A latch lever in a breaker's trip mechanism is pulled into place by an extension spring. Please design the peg on the lever that holds the spring's end loop.

Datum: the lever's left face. The lever is 8 mm thick and has a 5 mm hole right through. The loop is of 2 mm wire, 9 mm inside, and its middle plane must lie 20 mm from the datum, on the right. Nothing may stand out on the left face, and the peg may end no more than 25 mm from it.

The spring pulls with 105 N, square to the peg. The lever rocks about 14 degrees at each operation, and the loop has to turn on the peg without creeping off, for 10,000 operations. Dry indoor air. One per breaker, 1,500 a year.

The loop sits 12 mm clear of the lever, so the peg is a small cantilever: 105 N x 12 mm = 1.26 N m. At 5 mm diameter this bends it with about 100 MPa, which free-cutting steel carries easily.

I press it into the lever with 0.03 mm of interference. It fills the full 8 mm of the hole and ends flush on the left, so no head or nut is needed.

A groove 2.4 mm wide, turned down to 3 mm, holds the 2 mm wire in its plane and lets it turn. Only 1.2 mm of lever acts on this neck, so it sees about 48 MPa. Beyond it a full 5 mm head, 1.8 mm long, keeps the loop on, and the 9 mm loop still slips over it at assembly. The peg is 23 mm long in all.

It is turned and grooved from drawn wire, ground centreless for the press fit, and zinc plated.

The model, in FreeCAD:

```python
"""Catch post. The middle of the spring's loop lies at z = 0, and the lever's left face, the datum, at z = -20; z runs to the right."""

import FreeCAD as App
import Part
from FreeCAD import Vector

PRESS = 0.03
POST_NECK = 3
POST_REACH = 20
CATCH_POST_D = 5


def stepped(start, *steps, edge=0.5):
    """The half section of a shaft from z = start through steps (diameter, to z), with its ends broken."""
    corners, z = [], start
    for d, to in steps:
        corners += [(d / 2, z), (d / 2, to)]
        z = to
    if edge:
        r0, r1 = corners[0][0], corners[-1][0]
        corners = [(r0 - edge, start), (r0, start + edge), *corners[1:-1], (r1, z - edge), (r1 - edge, z)]
    points = [Vector(r, 0, h) for r, h in [(0, start), *corners, (0, z)]]
    return Part.Face(Part.makePolygon(points + points[:1]))


reach = POST_REACH
d = CATCH_POST_D

profile = stepped(-reach, (d + PRESS, -1.2), (POST_NECK, 1.2), (d + PRESS, 3), edge=0.3)
post = profile.revolve(Vector(0, 0, 0), Vector(0, 0, 1), 360)

result = post
Part.show(result)
```
